A rubber-tyred wheel that throws balls is carried by a small motor's shaft. This piece joins them; 6,000 a year.

Datum: the wheel's middle plane; plus is toward the motor.

- Motor shaft: 3.175 mm, reaching in to +1, with a flat 1.15 mm from its axis below +7.8. The motor's 13 mm pilot ends at +8.5.
- Wheel hub: plastic, from +1.5 to −10, with an 8.04 mm bore that has two flats 6.04 mm apart, both measured at the middle of its length, where it is narrowest. A 12 mm washer and an M4 × 6 screw close its outer end.
- Torque: 35 mN m at peak.
- Speed: up to 18,000 rpm; wheel and this piece weigh about 30 g together.
- Wheels are changed often, the motor hardly ever.
- Nothing may stand out beyond 8 mm radius between wheel and motor.

At 18,000 rpm true running matters most, so the arbor is turned from brass bar and its motor bore is reamed 0.02 mm over the shaft. The set screw pushes it 0.01 mm off centre at most, and the hub's 0.04 mm play lets the wheel sit 0.02 mm further off: 30 g × 0.03 mm × (1,885/s)² is about 3.2 N, which the motor's bearings can take.

The body is 12 mm across, from +7.8 to +1.5, and clears the motor's pilot by 0.7 mm. An M3 screw at +4.7 bears on the shaft's flat. With 4.85 mm from flat to rim, a 4 mm screw stays sunk, so nothing sticks out while it spins.

The body's end face is the wheel's seat. From it an 8 mm spigot with two flats carries the hub and takes the torque, so the wheel comes off with one screw while the arbor stays on the motor. The spigot ends at −9.8, 0.2 mm short of the hub, so the washer clamps the hub and not the brass. Nickel plating protects it.

The part in FreeCAD (millimetres):

```python
"""Arbor."""

import FreeCAD as App
import Part
from FreeCAD import Vector

SLIP = 0.02
PITCH = {3: 0.5, 4: 0.7, 5: 0.8, 6: 1, 8: 1.25}
MOTOR_SHAFT = 3.175


def spin(profile):
    """Revolves a profile of (radius, z) about the z axis."""
    points = [Vector(x, 0, z) for x, z in profile]
    face = Part.Face(Part.makePolygon(points + points[:1]))
    return face.revolve(Vector(0, 0, 0), Vector(0, 0, 1), 360)


def tapped(d, z0, z1):
    """A blind thread from z0 to z1, drilled three pitches deeper."""
    core = (d - PITCH[d]) / 2
    end = z1 + 3 * PITCH[d]
    thread = Part.makeCylinder(d / 2, z1 - z0, Vector(0, 0, z0))
    drill = Part.makeCylinder(core, end - z1, Vector(0, 0, z1))
    tip = Part.makeCone(core, 0, 0.6 * core, Vector(0, 0, end))
    return thread.multiFuse([drill, tip])


HUB_SEAT = 1.5
HUB_FACE = -10
ARBOR_D, ARBOR_SPIGOT, ARBOR_FLATS = 12, 8, 6
ARBOR_BACK, ARBOR_END, ARBOR_DEPTH, ARBOR_THREAD, ARBOR_SCREW = 7.8, HUB_FACE + 0.2, 7, 6, 4.7
ARBOR_BORE = MOTOR_SHAFT + SLIP

r, body, spigot, floor = ARBOR_BORE / 2, ARBOR_D / 2, ARBOR_SPIGOT / 2, ARBOR_BACK - ARBOR_DEPTH
part = spin([(r, ARBOR_BACK), (body - 0.3, ARBOR_BACK), (body, ARBOR_BACK - 0.3), (body, HUB_SEAT), (spigot, HUB_SEAT), (spigot, ARBOR_END + 0.5), (spigot - 0.5, ARBOR_END), (0, ARBOR_END),
             (0, floor - 0.9), (r, floor)])
for side in (-1, 1):
    y = min(side * ARBOR_FLATS / 2, side * body)
    part = part.cut(Part.makeBox(2 * spigot, body - ARBOR_FLATS / 2, HUB_SEAT - ARBOR_END, Vector(-spigot, y, ARBOR_END)))
part = part.cut(tapped(4, ARBOR_END, ARBOR_END + ARBOR_THREAD))
part = part.cut(Part.makeCylinder(3 / 2, body + 1, Vector(0, 0, ARBOR_SCREW), Vector(0, 1, 0)))  # M3

result = part.removeSplitter()
Part.show(result)
```
